We need the middle floor of an indoor robot. Datum: robot centre, +y rearward.

It sits on 8 mm spacers with M5 bolts at (±54.3, 31). On top:
- a battery cradle, with one tab 74 x 3 mm along x at (0, 1) and two tabs 17.5 x 3 mm along y at (±21.5, 1)
- M3 standoffs at (±40.8, 20) and (±40.8, 52)

Beneath hangs a gearmotor (0.07 N m), on 2.9 mm screws at (6, −17.1) and (6, −34.6). Its hook, 2.2 x 5 mm, stands 1.5 mm up at (16.5, −25.9).

Keep clear of:
- a 24 mm screw at (0, −51), and a 9 mm rib running down between it and the front
- a fork carriage ahead of y = −61
- upright motors 22.4 mm wide at 120 and 240 degrees from +y, reaching in to 58.2 mm from the centre
- plugs and a hand-reached switch within x ±29, behind y = 22

Yearly need: 50,000.

The deck carries light things in many places and has to dodge tall ones, so it is a flat sheet with an intricate outline: 3 mm plywood, laser cut and painted black.

The rear is an open bay, 63 mm wide from y = 20.5 back, which leaves two arms for the standoffs. Plugs pass up through the bay and a finger passes down to the switch. The front edge stops at y = −60, 1 mm short of the carriage. A 28 mm notch, open to the front, clears the screw by 2 mm and lets the rib run down.

Each front motor gets a notch 24.4 mm wide that reaches in to 55.7 mm, so there is 1 mm at its sides and 2.5 mm behind it. The cradle's slots have 0.3 mm of play and cross each other. The hanging motor's hook enters a 3 x 6 mm slot from below, with 0.4 mm to spare at its faces and 0.5 mm at its ends. Its two screws locate it, with 0.25 mm to spare all round in 3.4 mm holes.

The model, in CadQuery:

```python
"""Deck."""

from math import cos, radians, sin, sqrt
import cadquery as cq

PLY, SLOT_PLAY = 3, 0.3
TAB = 17.5
M3_CLEAR = 3.4
M5_CLEAR = 5.4
SIDES = {1: 240, 2: 0, 3: 120}
WALL_R = 77
SPACERS = [(-54.3, 31), (54.3, 31)]
DECK_SHORT, DECK_LONG, DECK_FRONT, DECK_REAR, DECK_BAY_W, DECK_BAY_Y = 70, 72.5, 60, 68, 63, 20.5
MOTOR_T = 18.8
MOTOR_W = 22.4
MOTOR_SCREWS = [(20.5, -8.75), (20.5, 8.75)]
MOTOR_HOOK = 31
SCREW_Y = -51
SCREW_D = 24
MODULE = 1
MOTOR_TEETH = 34
SCREW_TEETH = 24
GEAR_SIDE = 120
GEAR_GAP = MODULE * (MOTOR_TEETH + SCREW_TEETH) / 2
LIFT_X, LIFT_Y = GEAR_GAP * cos(radians(GEAR_SIDE)), SCREW_Y + GEAR_GAP * sin(radians(GEAR_SIDE))
CELL_Y = 1
RAIL_TAB = 74
CLIP_X = 21.5
DRIVER_HOLES = 32
DRIVER_X = 40.8
DRIVER_Y = 36


def hexagon(short, long):
    """Corners of a threefold hexagon: three sides lie at distance short from the centre, the other three at distance long."""
    half = (2 * long - short) / sqrt(3)
    return [
        (x * cos(a) - short * sin(a), x * sin(a) + short * cos(a))
        for a in map(radians, (0, 120, 240))
        for x in (half, -half)
    ]


def near(body, *points):
    """The body's upright edges that lie nearest to the points."""
    return [body.edges(cq.selectors.NearestToPointSelector((x, y, PLY / 2))).val() for x, y in points]


def both(*points):
    return [(s * x, y) for x, y in points for s in (-1, 1)]


def standoffs():
    return both((DRIVER_X, DRIVER_Y - DRIVER_HOLES / 2), (DRIVER_X, DRIVER_Y + DRIVER_HOLES / 2))


deck = (
    cq.Workplane("XY")
    .polyline(hexagon(DECK_SHORT, DECK_LONG))
    .close()
    .extrude(PLY)
    .intersect(
        cq.Workplane("XY")
        .box(200, DECK_FRONT + DECK_REAR, PLY, centered=(True, False, False))
        .translate((0, -DECK_FRONT, 0))
    )
    .moveTo(0, DECK_BAY_Y + 30)
    .rect(DECK_BAY_W, 60)
    .cutThruAll()
    .moveTo(0, SCREW_Y)
    .circle(SCREW_D / 2 + 2)
    .cutThruAll()
    .moveTo(0, SCREW_Y - 10)
    .rect(SCREW_D + 4, 20)
    .cutThruAll()
)
deck = deck.newObject(near(deck, *both((DECK_BAY_W / 2, DECK_REAR), (44, DECK_REAR)))).fillet(7)
deck = deck.newObject(near(deck, *both((14, -DECK_FRONT), (46, -DECK_FRONT), (82, 2)))).fillet(4)

for k in (1, 3):
    deck = deck.cut(
        cq.Workplane("XY")
        .transformed(rotate=(0, 0, SIDES[k]))
        .moveTo(0, WALL_R)
        .rect(MOTOR_W + 2, 2 * (MOTOR_T + 2.5))
        .extrude(PLY)
    )

result = (
    deck.moveTo(0, CELL_Y)
    .rect(RAIL_TAB + SLOT_PLAY, PLY + SLOT_PLAY)
    .cutThruAll()
    .pushPoints(both((CLIP_X, CELL_Y)))
    .rect(PLY + SLOT_PLAY, TAB + SLOT_PLAY)
    .cutThruAll()
    .pushPoints(SPACERS)
    .circle(M5_CLEAR / 2)
    .cutThruAll()
    .pushPoints(standoffs() + [(LIFT_X + x, LIFT_Y + y) for x, y in MOTOR_SCREWS])
    .circle(M3_CLEAR / 2)
    .cutThruAll()
    .moveTo(LIFT_X + MOTOR_HOOK, LIFT_Y)
    .rect(3, 6)
    .cutThruAll()
)
```
